Background: a small lift has a moving carriage between two end plates, open at both sides. This part closes one side against fingers and tools. Datum: outer face of the lower plate (x = 0) and the screw axis (y = 0).

Requirements:
- Fix to the plates' flat sides, at x 0 to 15 and 105 to 115, y −31 to 40. M2.5 threads at x 5 and 110, y −24.5 and 34.5.
- Don't stand beyond the plates' ends or edges; x = 115 may bolt to a flat surface.
- A sensor flag on the carriage sticks out sideways at y 13.5 and beyond, anywhere from x 44 to 88. Sensors on the base fill y 20 to 40 between the plates. Both must pass.
- Screw heads on the carriage come within 0.6 mm of the plates' side plane.
- No load but handling. 600 a year.

The carriage's screw heads run 0.6 mm behind this part, so it has to be flat and stay flat. I use 1.5 mm 5052 sheet, laser cut, with no bends.

The outline follows the plates, 71 across, but is 114.4 long: each end stays 0.3 behind the plates' faces, so the cover can never hold the unit off a mounting surface.

Flag and sensors need everything beyond y 13.5. I cut a window 96 long from y 12 toward the base, open at the edge, which clears the flag by 1.5 mm. What remains is a panel with two legs, each 9.2 wide, that reach the screws at y 34.5. All corners have a 1.5 radius, outside for hands and inside against cracks. Four 2.9 mm holes take the M2.5 screws. The shape is the same from either face, so one part fits both sides. Black anodised.

By itself the cover doesn't keep fingers out. The window leaves 18.5 mm open between y 12 and the sensors' strip at y 30.5, and behind it the carriage's guide block closes to 2 mm from either plate. A smaller window won't cure that, as the flag alone needs 44 mm of its length. So I've asked the machine's designer for a fixed guard round the lift, or a door that stays locked until the drive is off and the carriage rests on its lower bumpers, so that no hand reaches the window while the carriage can move. A door that only stops the motor isn't enough: the lift has no brake, and its load sinks on after a stop. Either may have gaps up to 8 mm wide, if they are at least 20 mm from anything that moves (ISO 13857). Until the machine has one or the other, the lift mustn't run within anyone's reach.

CAD program (CadQuery, mm):

```python
"""Side cover. Origin: level with the lower plate's outer face, 0.3 outside the cover's edge, and with the screw axis."""

import cadquery as cq

CLEAR = {2.5: 2.9, 3: 3.4, 4: 4.5}
FRAME_L = 115
FRAME_TOP = -31
FRAME_BOTTOM = 40
COVER_T, COVER_R, COVER_LEG, WINDOW_Y = 1.5, 1.5, 9.5, 12
COVER_INSET, COVER_SCREW_Y = 5, (-24.5, 34.5)
COVER_SET_BACK = 0.3
COVER_END = FRAME_L - COVER_SET_BACK
COVER_OUTLINE = [(COVER_SET_BACK, FRAME_TOP), (COVER_END, FRAME_TOP), (COVER_END, FRAME_BOTTOM), (FRAME_L - COVER_LEG, FRAME_BOTTOM), (FRAME_L - COVER_LEG, WINDOW_Y),
                 (COVER_LEG, WINDOW_Y), (COVER_LEG, FRAME_BOTTOM), (COVER_SET_BACK, FRAME_BOTTOM)]
COVER_HOLES = [(x, y) for x in (COVER_INSET, FRAME_L - COVER_INSET) for y in COVER_SCREW_Y]

cover = (
    cq.Workplane("XY")
    .polyline(COVER_OUTLINE)
    .close()
    .extrude(COVER_T)
    .edges("|Z")
    .fillet(COVER_R)
    .faces(">Z")
    .workplane(origin=(0, 0, 0))
    .pushPoints(COVER_HOLES)
    .hole(CLEAR[2.5])
)

result = cover
```
